Index, middle and ring finger of a prosthetic hand turn on one common axis, 20 mm apart, and this part is their axle. Taking the index finger's middle as zero, the hole in the nylon palm opens 12.7 mm out on the thumb side and ends blind 51 mm the other way. Each finger sits in an opening 16.7 mm wide between palm walls, turns through 90° and carries a return spring of 5.5 mm inside diameter round the axle. A hard grip can put 160 N on one finger. The axle must stay put in use, yet a clinic must get it out from the open end with hand tools. It lives with sweat and rain. One per hand makes 300 a year.

The springs' 5.5 mm bore leaves room for a 5 mm pin, and that size is stiff enough to be pushed through three walls into a fourth. Taken as a simple beam over one opening, 160 N gives 160 × 16.7 / 4 = 670 N mm, or 54 MPa. A 3 mm pin would bear 250 MPa.

It is ground stainless rod, 63.5 mm long, so its end lies just inside the mouth of the 63.7 mm hole. The leading end has a 0.4 mm chamfer to find each finger's bore. The last 2 mm at the outer end are knurled to hold in the nylon; the program draws them plain.

Because the hole is blind, the pin can't be driven out from behind. The outer end is therefore tapped M2.5, 4 mm deep, and a screw put into it draws the pin out.

The part in CadQuery (millimetres):

```python
"""Knuckle pin. z = 0 is its leading end, at the blind end of the hole, 51 mm from the index finger's middle; +Z runs to the outer end on the thumb side."""

import cadquery as cq

ACROSS = "XZ"  # side profiles
NUT_EDGE = 0.2
LONG_PIN_D = 5
PIN_LEAD = 0.4
PULL_THREAD = (2.5, 0.45, 4)  # size, pitch, depth: a screw put into the outer end of a pin in the palm draws it out again
LONG_PIN_L = 63.5
length = LONG_PIN_L
d = LONG_PIN_D
pull = PULL_THREAD

pin = (
    cq.Workplane("XY")
    .circle(d / 2)
    .extrude(length)
    .edges("<Z")
    .chamfer(PIN_LEAD)
    .edges(">Z")
    .chamfer(NUT_EDGE)
)

if pull:
    thread, pitch, depth = pull
    core, floor = (thread - pitch) / 2, length - depth - 3 * pitch
    bore = (
        cq.Workplane(ACROSS)
        .polyline([
            (0, length),
            (0, floor - 0.6 * core),
            (core, floor),
            (core, length - depth),
            (thread / 2, length - depth),
            (thread / 2, length),
        ])
        .close()
        .revolve(360, (0, 0, 0), (0, 1, 0))
    )
    pin = pin.cut(bore)

result = pin
```
